An electric actuator raises a mower's cutting deck. Its rear eye needs a fixed pivot on the body's side wall.

- Datum: the wall's inner face. The wall with its doubler is 8 mm thick there and has one 11 mm hole; an M10 × 20 bolt with a 2 mm washer enters from outside.
- The eye is 18 mm wide with a 10.1 mm bore. Its middle lies 34 mm from the datum.
- The actuator pushes and pulls parallel to the wall with 1500 N, and 2000 N when stalled.
- The eye swings a few degrees at each lift and must come off for service without a press.
- Wet grass and dust.
- 600 pieces a year.

The load hangs out from the wall, so bending sets the shape. At the pin's root, which lies 0.8 mm deep in the shoulder, the lever is 10.3 mm: 2000 × 10.3 = 20.6 N m on a 9.94 mm pin gives 214 MPa before the notch effect. I therefore use C45 and put a 0.8 mm radius at the root.

At the wall the moment is 2000 × 34 = 68 N m. A 36 mm foot spreads it, and would tip over its edge at a bolt force of 68 / 0.0175 = 3.9 kN. To stay shut all round while the load reverses, it needs 4 × 68 / 0.0175 = 15.5 kN; to hold 2000 N by friction of 0.15, it needs 13.3 kN. An M10 of class 8.8 tightened to 45 N m clamps with about 22 kN, which is enough. A cone leads from the foot to an 18 mm shoulder beside the eye.

The post is 24.5 mm high up to its shoulder, which leaves 0.5 mm on each side of the eye. On a flat shoulder this is not all free play: the 0.8 mm root radius reaches 0.3 mm past the eye's face, so a sharp-edged bore rides on it, just where the pin is stressed most. The radius therefore lies in a recess in the shoulder, 0.8 mm deep and 13.6 mm across, and ends level with the shoulder's face. The eye can slide right up to the shoulder, and its bore stays as bought. A groove for an E-clip holds the eye on, and the clip comes off with a screwdriver.

The bolt reaches 10 mm into the foot, and the M10 thread is 13 mm deep. Everything is round and on one axis, so the post is turned from bar and then zinc plated.

CAD program (build123d, mm):

```python
"""Actuator post. z = 0 is the shoulder beside the eye; the foot meets the wall at z = 24.5, and the pin points to -z."""

from math import radians, tan
from build123d import *

PITCH = {3: 0.5, 4: 0.7, 5: 0.8, 6: 1, 8: 1.25, 10: 1.5, 12: 1.75, 16: 2}
E_CLIP = {10: (8, 16, 1), 12: (9, 18.5, 1.1)}  # DIN 6799 by shaft: groove, outside, thickness
PLATE = 4
BODY_X = 520
BAY_X = BODY_X - PLATE
LIFT_X = 478
LINK_GAP = 0.5
ROD_PIN = 10
POST_D = 36
EYE_W = 18
POST_L = BAY_X - PLATE - LIFT_X - EYE_W / 2 - LINK_GAP


def outline(*corners):
    """A face through corners (x, y) or (x, y, radius)."""
    with BuildSketch(mode=Mode.PRIVATE) as sketch:
        Polygon(*(c[:2] for c in corners), align=None)
        for c in corners:
            if len(c) == 3:
                fillet(sketch.vertices().sort_by_distance((*c[:2], 0))[0], c[2])
    face = sketch.sketch.face()
    return face if face.normal_at().Z > 0 else -face


def turned(*profile):
    """A piece revolved about z from corners (radius, z)."""
    with BuildPart(mode=Mode.PRIVATE) as part:
        with BuildSketch(Plane.XZ):
            add(outline(*profile))
        revolve(axis=Axis.Z)
    return part.part


def tapped_hole(d, deep):
    """Cuts a blind tapped hole down from each open place, with the drill's run-on and point."""
    core = round(d - PITCH[d] + 0.01, 1) / 2
    floor = -deep - 3 * PITCH[d]
    add(turned((0, 0), (d / 2, 0), (d / 2, -deep), (core, -deep), (core, floor), (0, floor - core * tan(radians(20)))), mode=Mode.SUBTRACT)


RUNNING = 0.06


def grooved_end(d, grip):
    """Corners of a pin from z = 0 down to its tip, with the groove for an E-clip."""
    r, (groove, _, t) = (d - RUNNING) / 2, E_CLIP[d]
    return [(r, 0), (r, -grip), (groove / 2, -grip), (groove / 2, -grip - t - 0.1), (r, -grip - t - 0.1), (r, -grip - 3.5), (r - 1, -grip - 4.5)]


POST_GRIP = EYE_W + 2 * LINK_GAP
POST_TAP, POST_ROOT = 13, 0.8  # the root's radius lies in a recess as deep as itself, clear of the eye's bore
POST_PROFILE = [(POST_D / 2 - 0.5, POST_L), (POST_D / 2, POST_L - 0.5), (POST_D / 2, 10), (9, 0),
                (6 + POST_ROOT, 0), (6, POST_ROOT), ((ROD_PIN - RUNNING) / 2, POST_ROOT), *grooved_end(ROD_PIN, POST_GRIP)[1:]]

with BuildPart() as part:
    add(turned((0, POST_L), *POST_PROFILE, (0, POST_PROFILE[-1][1])))
    fillet(part.edges().filter_by(GeomType.CIRCLE).filter_by_position(Axis.Z, POST_ROOT - 0.1, POST_ROOT + 0.1).sort_by(SortBy.RADIUS)[0], POST_ROOT)
    with Locations((0, 0, POST_L)):
        tapped_hole(10, POST_TAP)

result = part.part
```
